This pin feels for a notch when a robot's joint is zeroed. It slides in a fixed guide. Heights are from the guide's seat on the robot.

- Guide: a 6 mm bore, widened to 8 mm from +8 up to the guide's top at +20. The guide's lower end is at −34 mm, and round the pin below it there is a hole of 10 mm.
- Notch: a 118° cone, 8 mm wide, in a cast iron or aluminium face at −44. Its bottom is at −46.6.
- At rest the pin stays 3 mm clear of that face.
- A spring, 6.4 mm inside, lifts the pin with 2 to 5 N. It stands on the guide at +8 and must be held on the pin at +26.
- A probe pushes on the upper end. The dust cap leaves 12 mm of width there and closes at +30.
- The tip must not wear over years of zeroing. Four to a robot make 2,000 a year.

Wear and straightness decide the material: O1 tool steel, hardened to 58 HRC and then centreless ground to 5.96, for 0.04 mm of play in the guide.

The pin is 70 mm long, from −41 to +29. That keeps the tip 3 mm off the notched face at rest and the upper end 1 mm under the cap. The tip is a 90° cone with a small flat, 0.8 mm across. Being sharper than the 118° notch, it gets within 0.3 mm of the bottom before it touches the flanks.

Two grooves, 4 mm at the bottom and 0.9 mm wide, take E-clips of 9 mm, which fit the 10 mm hole below and the cap above. The lower clip meets the guide's end and sets the rest position. The upper one holds the spring at +26, and is still 0.6 mm above the guide's top when the tip sits in the notch. Clips also let the pin be threaded through the guide, which a fixed collar at each end would prevent. Both ends are turned and grooved while the steel is still soft.

CAD program (CadQuery, mm):

```python
"""Gauge pin."""

import cadquery as cq

ZERO_PIN = 6
ZERO_REACH = 44
ZERO_GAP = 3
ZERO_STROKE = 6
GUIDE_L = 34

CARTRIDGE_TOP = 20
CLIP, CLIP_GROOVE = (4, 9, 0.7), 0.9  # DIN 6799
CLIP_Z = (-GUIDE_L - CLIP[2], CARTRIDGE_TOP + ZERO_STROKE)

r = ZERO_PIN / 2 - 0.02
lead = 0.5
bottom, top = ZERO_GAP - ZERO_REACH, CLIP_Z[1] + 3

pin = (
    cq.Workplane("XZ")
    .polyline([(0, bottom), (0.4, bottom), (r, bottom + 2.6), (r, top - lead), (r - lead, top), (0, top)])
    .close()
    .revolve(360, (0, 0, 0), (0, 1, 0))
)

for z in CLIP_Z:
    groove = (
        cq.Workplane("XY", origin=(0, 0, z + CLIP[2] / 2))
        .circle(ZERO_PIN)
        .circle(CLIP[0] / 2)
        .extrude(CLIP_GROOVE / 2, both=True)
    )
    pin = pin.cut(groove)

result = pin
```
